- The visible face round a servo drive's digits and keys. It also carries the clear pane over the digits.
- Datum: centre of a recess in the case, 59.4 mm wide, 44.4 mm high and 0.5 mm deep; x to the right, z up.
- Pane: 36 × 14.5 mm, centred at (0.5, 1.5). It lies in an opening of the case and has no other hold than this part. The digits behind it span 31.2 × 8.4 mm.
- Five key caps, 3.6 mm in diameter, at z = -11, x = -13 to 15 in steps of 7. They move 0.25 mm and may sit 0.4 mm off centre. The case's own holes there are 4.6 mm.
- Wiped with a damp cloth, pressed daily; flame class V0.
- 3,000 a year.

A self-adhesive film fixes itself to the case and the pane to itself, with no clips. I take polycarbonate, V0, because it bears wiping and flexing. A steel-rule die cuts it, so all openings keep their places to each other.

At 0.5 mm the film lies flush in the recess, and no edge stands up to be picked at. It is 59 × 44 mm, 0.2 mm smaller than the recess on each side, with 1 mm corners.

The display opening is 34 × 12.5 mm. It shows all the digits and leaves a 1 mm rim all round, on which the pane is stuck from behind.

The key holes are 5.2 mm, so a cap has 0.8 mm all round when the film is centred. It needs most of that: the film can lie 0.2 mm off each way in its recess, 0.28 mm diagonally, and a cap 0.4 mm off centre then needs 0.68 mm. Holes of 4.5 mm would give it 0.45 mm and miss by 0.23 mm, and a key could rub on the film and stick. At 5.2 mm their edges also stay outside the case's 4.6 mm holes wherever the film lies, at the price of a narrow ring of the case that shows round each cap.

The model, in CadQuery:

```python
"""Front panel. x is to the right, y is up (the brief's z), and z runs from the adhesive back to the visible face.
The centre of the recess, the brief's datum, is at x = 78.5, y = 197."""

import cadquery as cq

PANEL_X, PANEL_Z, PANEL_T = (49, 108), (175, 219), 0.5
WINDOW = (34, 12.5)
WINDOW_AT = (79, 198.5)
KEY_PITCH = 7
KEY_Z = 186
KEY_D = 3.6
KEY_PLAY = 0.8  # the film can lie 0.28 off and a cap 0.4
KEYS = [(WINDOW_AT[0] + 0.5 + KEY_PITCH * k, KEY_Z) for k in range(-2, 3)]

panel = (
    cq.Workplane("XY")
    .center(sum(PANEL_X) / 2, sum(PANEL_Z) / 2)
    .rect(PANEL_X[1] - PANEL_X[0], PANEL_Z[1] - PANEL_Z[0])
    .extrude(PANEL_T)
    .edges("|Z")
    .fillet(1)
)
window = (
    cq.Workplane("XY")
    .center(*WINDOW_AT)
    .rect(*WINDOW)
    .extrude(PANEL_T)
    .edges("|Z")
    .fillet(0.5)
)
keys = cq.Workplane("XY").pushPoints(KEYS).circle(KEY_D / 2 + KEY_PLAY).extrude(PANEL_T)

result = panel.cut(window).cut(keys)
```
